A ride's turntable has a steel frame that runs on wheels. This piece bridges one bay of the frame and backs the wheel track there.

- Datum: the turntable's centre, and a line through it.
- One side of the bay is a girder's upright face, parallel to the line and 325 mm from it.
- The other side is a radial beam, 50 mm wide, at 30° to the line.
- Girder and beam are both 150 mm high and level with each other. Deck plates lie on top.
- The track, a steel ring 90 mm wide with a mean radius of 2,600 mm, is welded underneath.
- A wheel presses up on the track with as much as 22 kN, anywhere in the bay; twelve wheels pass at each turn.
- Outdoors, painted after welding.
- 48 a year.

The track is curved and a straight piece is cheap, so the first question is how wide a straight piece must be. Across this bay the wheels' circle strays 82 mm from a straight line. A hollow section 100 mm wide, set square to the bay's middle line at 2,560 mm, keeps the wheels' line under it all the way. An 80 mm one would not.

Its height is 150 mm, so that it meets both the deck and the track.

With 22 kN at the middle of a 1,010 mm span, a 4 mm wall sees 22,000 × 1,010 / 4 / 79,300 = 70 MPa. That is modest for a load that returns twelve times a turn.

It is sawn from S355 section. Girder and beam each lie 15° off the bay's middle line, so both ends are mitred by 15°. The piece then fits either way round, in bays of either hand.

CAD program (build123d, mm):

```python
"""Short outer purlin. The origin is the middle of one end, not the turntable's centre: x runs along the piece, y points toward that centre, and z is up."""

import math
from collections import defaultdict
from functools import cache
from build123d import *

SECTORS = 12
GIRDER = (250, 150, 6)
GIRDER_Y = 200
BEAM = (50, 150, 3)
TRACK_PURLIN = (100, 150, 4)
PURLIN_R = (1700, 2560)
BOTTOM = (Align.CENTER, Align.CENTER, Align.MIN)


def cos(degrees):
    return math.cos(math.radians(degrees))


def tan(degrees):
    return math.tan(math.radians(degrees))


def drill(holes):
    """Cuts holes in the part that is being built. They start above a face, which may be curved."""
    alike = defaultdict(list)
    for hole in holes:
        alike[hole._replace(at=None, along=None)].append(Plane(hole.at, z_dir=hole.along).offset(-1))
    for hole, mouths in alike.items():
        with Locations(mouths):
            Cylinder((hole.d - hole.pitch if hole.thread else hole.d) / 2, hole.depth + 2, align=BOTTOM, mode=Mode.SUBTRACT)
            if hole.thread:
                Cylinder(hole.d / 2, hole.thread + 1, align=BOTTOM, mode=Mode.SUBTRACT)
            if hole.sunk:
                Cone(hole.sunk / 2 + 1, 1, hole.sunk / 2, align=BOTTOM, mode=Mode.SUBTRACT)


def box_corner(wall):
    return 2 * wall  # EN 10219


def box_tube(section, length, holes=(), mitres=(0, 0)):
    """A hollow section along +x. A mitre moves its end by tan(mitre) times y."""
    w, h, wall = section
    with BuildPart() as tube:
        with BuildSketch(Plane.YZ.offset(-w)):
            RectangleRounded(w, h, box_corner(wall))
            RectangleRounded(w - 2 * wall, h - 2 * wall, box_corner(wall) - wall, mode=Mode.SUBTRACT)
        extrude(amount=length + 2 * w)
        split(bisect_by=Plane((0, 0, 0), z_dir=(1, -tan(mitres[0]), 0)))
        split(bisect_by=Plane((length, 0, 0), z_dir=(-1, tan(mitres[1]), 0)))
        drill(holes)
    return tube.part


SECTOR = 360 // SECTORS
GIRDER_SIDE = GIRDER_Y + GIRDER[0] / 2


def purlin_reach(r, side):
    """From the middle line of a bay to the side of the beam or girder that bounds it."""
    return r * tan(SECTOR / 2) - side / cos(SECTOR / 2)


def purlin(section, r, side):
    return box_tube(section, purlin_reach(r, side) + purlin_reach(r, BEAM[0] / 2), mitres=(SECTOR / 2, -SECTOR / 2))


@cache
def make_short_outer_purlin():
    return purlin(TRACK_PURLIN, PURLIN_R[1], GIRDER_SIDE)


result = make_short_outer_purlin()
```
